The folded sheet cover of a robot's head is open at the top, and this part closes it. Heights count from the cover's top edge. That edge is 1.5 mm steel, 118 mm wide and 152 mm deep outside, open at the rear, with its two front corners cut off at 45° by 9 mm and its bends rounded to 3 mm outside and 1.5 mm inside. The joint should vanish under the paint. A belt pulley inside reaches 9.2 mm above the edge. A flat rear panel, 113.6 mm wide, rises 11 mm above it with its top corners cut by 9 mm, and has to fit inside. There are 75 mm free above the edge. Production is 300 a year.

The cover's cut corners should carry on over the top, so front and sides get 45° facets, and each corner a steeper one, at 55° to the horizontal. Folded from flat sheet, those facets would leave open seams at both corners to weld and grind. I press the shape in one shallow draw instead, from 1.5 mm DC01, the cover's own steel and thickness.

It's 13 mm high. The underside is then 11.5 mm above the edge, 2.3 mm over the pulley and 0.5 mm over the rear panel. Edges are rounded to 3 mm outside and 1.5 mm inside, which the sheet can follow without tearing. The rear stays open for the panel.

The rim meets the cover's edge face to face, with the same outline, so a butt weld can be ground flush before both are powder coated together.

CAD program (CadQuery, mm):

```python
"""Head crown."""

import math
import cadquery as cq

SHEET = 1.5
BEND_R = 1.5
HEAD_HALF = 59
HEAD_Y0 = 282
HEAD_Y2 = 434
HEAD_CHAMFER = 9
CROWN_H = 13
SIDES = (-1, 1)


def block(x0, x1, y0, y1, z0, z1):
    return cq.Workplane("XY").box(x1 - x0, y1 - y0, z1 - z0, centered=False).translate((x0, y0, z0))


def beyond(origin, normal):
    """A slab standing on the plane, on the side its normal points to."""
    return cq.Workplane(cq.Plane(origin=origin, normal=normal)).rect(600, 600).extrude(100)


def crown_body(inset):
    """The faceted top of the head, inset below its outer face, and run on behind and below."""
    r = BEND_R + SHEET
    half, c, rear, top = HEAD_HALF - r, HEAD_CHAMFER - r * (2 - math.sqrt(2)), HEAD_Y2 - HEAD_Y0 + 30, CROWN_H - r
    body = block(-half, half, r, rear, -30, top)
    body = body.cut(beyond((0, r + c, top), (0, -1, 1)))
    for s in SIDES:
        body = (
            body.cut(beyond((s * (half - c), r, 0), (s, -1, 0)))
            .cut(beyond((s * (half - c), 0, top), (s, 0, 1)))
            .cut(beyond((s * (half - c), r + c, top + 1), (s, -1, 1)))
        )
    body = body.solids()
    return body.union(body.shell(r - inset, kind="arc"))


result = (
    crown_body(0)
    .cut(crown_body(SHEET))
    .intersect(block(-HEAD_HALF - 1, HEAD_HALF + 1, -1, HEAD_Y2 - HEAD_Y0, 0, CROWN_H + 1))
)
```
